- 300 a year: the cover of a press brake's 170 l oil tank, which also carries the valves.
- Places are (x, y) from the middle of the tank, y forward.
- The tank's long walls have their outer faces at y ±180. Uprights close it at x ±1050.
- A gear motor's shelf lies flat on the front wall, x -600 to -500, and rises past the cover.
- Valve block, about 40 kg with valves: M10 at (5/87, -75/15). Its oil returns at (-55, -65) and (54.5, -53.8) through pipes of 18 mm bore.
- Filling pipes, 38 mm, pass in rubber grommets at (±917.5, 130).
- Breather: G1 at (-950, -60).
- Pipe saddles: M6 at x -700/-250/450/750, y 102.
- Two lids, 520 x 210, at (±580, -65), each on ten M8 screws round a 490 x 180 rectangle.
- Baffles at x -130 and 580 divide the tank, and a hand must reach all three bays.

The cover is a lid, a valve base and a way in for cleaning, so most of its shape is holes.

It is laser-cut from 10 mm S235. The thickness comes from the threads: the valve block's M10 screws get a full diameter of thread, and the G1 breather four turns, with no bosses to weld on.

Two openings of 460 x 150 mm leave a 30 mm land all round under each lid for its gasket. The left one straddles the baffle at x 580, so two openings serve three bays.

At the rear the plate stands 8 mm past the wall and leaves a ledge for the weld. In front it ends flush, because an overhang would run into the motor's shelf.

The holes for the filling pipes are 46 mm, which leaves 4 mm round the pipe for the grommet. The free edges and both openings are broken by 0.5 mm, as hands go through them.

The model, in OpenSCAD:

```openscad
// Tank top.

$fn = 96;
eps = 0.01;

SIDES = [-1, 1];  // right, left
PLATE_BREAK = 0.5;
INNER_X = 1050;
SIDE_T = 45;
SIDE_X = INNER_X + SIDE_T / 2;
TANK_REAR = -900;
TANK_FRONT = -540;
TANK_TOP_T = 10;
TANK_Y = (TANK_REAR + TANK_FRONT) / 2;
LID_X = 580;
LID_Y = -785;
LID_L = 520;
LID_W = 210;
LID_HOLES = concat([for (x = [-245, -82, 82, 245], y = [-90, 90]) [x, y]], [[-245, 0], [245, 0]]);
FILLER_AT = [-950, -780];
BARREL_W = 220;
BLOCK_AT = [-95, -750];
BLOCK_HOLES = [for (x = [100, 182], y = [-45, 45]) [x, y]];
RELIEF_X = 40;
NG10_X = 140;
NG10_T = [9.5, -23.8];  // ISO 4401 NG10, from the middle of its screws
RELIEF_T = [0, -35];
RETURNS = [[RELIEF_X, RELIEF_T[1]], [NG10_X + NG10_T[0], NG10_T[1]]];
G1 = 33.25;
PREFILL_L = 90;
FILL_D = 38;
FILL_Y = -590;
FILL_X = SIDE_X - BARREL_W / 2 - PREFILL_L / 2;
RELEASE_LANE = -632;
SADDLE_HOLE = 14;
SADDLE_SCREWS = [for (x = [-700, -250, 450, 750]) [x, RELEASE_LANE + SADDLE_HOLE]];  // set with sealant

half = (TANK_FRONT - TANK_REAR) / 2;
lid_y = LID_Y - TANK_Y;
block_x = BLOCK_AT[0];
block_y = BLOCK_AT[1] - TANK_Y;

// The plate, with all but the welded edges broken
module plate() {
    c = PLATE_BREAK;
    rear = -half - 8;
    rotate([90, 0, 90])
        linear_extrude(2 * INNER_X, center = true)
            polygon([
                [rear + c, -TANK_TOP_T],
                [half, -TANK_TOP_T],
                [half, -c],
                [half - c, 0],
                [rear + c, 0],
                [rear, -c],
                [rear, -TANK_TOP_T + c]
            ]);
}

// A rounded oblong l x w at z0, its corner radius going from r1 to r2 over h
module oblong(l, w, r, z0, h, r1, r2) {
    hull()
        for (x = [-1, 1], y = [-1, 1])
            translate([x * (l / 2 - r), y * (w / 2 - r), z0])
                cylinder(h = h, r1 = r1, r2 = r2);
}

// Opening under a lid, broken at both faces
module lid_opening() {
    l = LID_L - 60;
    w = LID_W - 60;
    r = 20;
    c = PLATE_BREAK;
    oblong(l, w, r, -TANK_TOP_T - eps, TANK_TOP_T + 2 * eps, r, r);
    oblong(l, w, r, -c, c + eps, r, r + c + eps);
    oblong(l, w, r, -TANK_TOP_T - eps, c + eps, r + c + eps, r);
}

module bore(d, places) {
    for (p = places)
        translate([p[0], p[1], -TANK_TOP_T - eps])
            cylinder(h = TANK_TOP_T + 2 * eps, d = d);
}

difference() {
    plate();
    for (s = SIDES)
        translate([s * LID_X, lid_y, 0]) {
            lid_opening();
            bore(8, LID_HOLES);
        }
    translate([0, -TANK_Y, 0]) {
        bore(6, SADDLE_SCREWS);
        bore(G1, [FILLER_AT]);
        bore(FILL_D + 8, [for (s = SIDES) [s * FILL_X, FILL_Y]]);
    }
    translate([block_x, block_y, 0]) {
        bore(10, BLOCK_HOLES);
        bore(18, RETURNS);
    }
}
```
